A motor driver board needs cooling inside a closed robot body, without a fan. The board is 84 × 84 mm; its centre is the datum. Two chips near (0, -8.5) each lose about 20 W, for up to 12 s at a time, and much less in normal driving. The heat leaves through the board's underside and a soft pad.

M3 screws at (±38, ±25) and (0, -8.5) go through board, pad and cooler into the aluminium floor below. Terminals along y -35 and y 37 have pins that stick out under the board and need free air. Across x there is room for ±60 mm. Air inside may reach 45 °C. We need 100 a year.

The heat comes in bursts, so mass counts as much as fin area. Two chips at 20 W for 12 s give 480 J. The sink weighs about 122 g and stores 110 J/K, so it warms by only 4 to 5 K even if no heat leaves it.

It is sawn from a finned 6063-T6 profile and drilled, which needs no work on the fins. The 5 mm base lies flat on the floor, which takes up heat too. Three fins on each side, 2 mm thick and 20 mm high overall, stand beside the board in free air, starting 1.5 mm from its edge. The whole is 115 mm wide.

At 60 mm long it ends at y ±30, short of both rows of pins. Five 3.4 mm holes pass the screws.

CAD program (CadQuery, mm):

```python
"""Heat sink."""

import cadquery as cq

M3_CLEAR = 3.4
BOARD_W = 84
BRIDGE_Y = -8.5  # the two bridge chips; a screw between them holds the board down on its thermal pad
BOARD_SCREWS = [(x, y) for x in (-38, 38) for y in (-25, 25)] + [(0, BRIDGE_Y)]
SINK_L, SINK_BASE, SINK_H = 60, 5, 20
FIN_FROM, FIN_T, FIN_PITCH, FINS = BOARD_W / 2 + 1.5, 2, 6, 3
SINK_W = 2 * (FIN_FROM + (FINS - 1) * FIN_PITCH + FIN_T)


def sink_section():
    """Outline (x, z) of the heat sink's profile: a plate under the board, and fins on both sides of it."""
    half = [(SINK_W / 2, 0)]
    for k in reversed(range(FINS)):
        x = FIN_FROM + k * FIN_PITCH
        half += [(x + FIN_T, SINK_BASE)] * (k < FINS - 1) + [(x + FIN_T, SINK_H), (x, SINK_H), (x, SINK_BASE)]
    return half + [(-x, z) for x, z in half[::-1]]


sink = (
    cq.Workplane("XZ")
    .polyline(sink_section())
    .close()
    .extrude(SINK_L / 2, both=True)
    .copyWorkplane(cq.Workplane("XY", origin=(0, 0, SINK_BASE)))
    .pushPoints(BOARD_SCREWS)
    .hole(M3_CLEAR)
)

result = sink
```
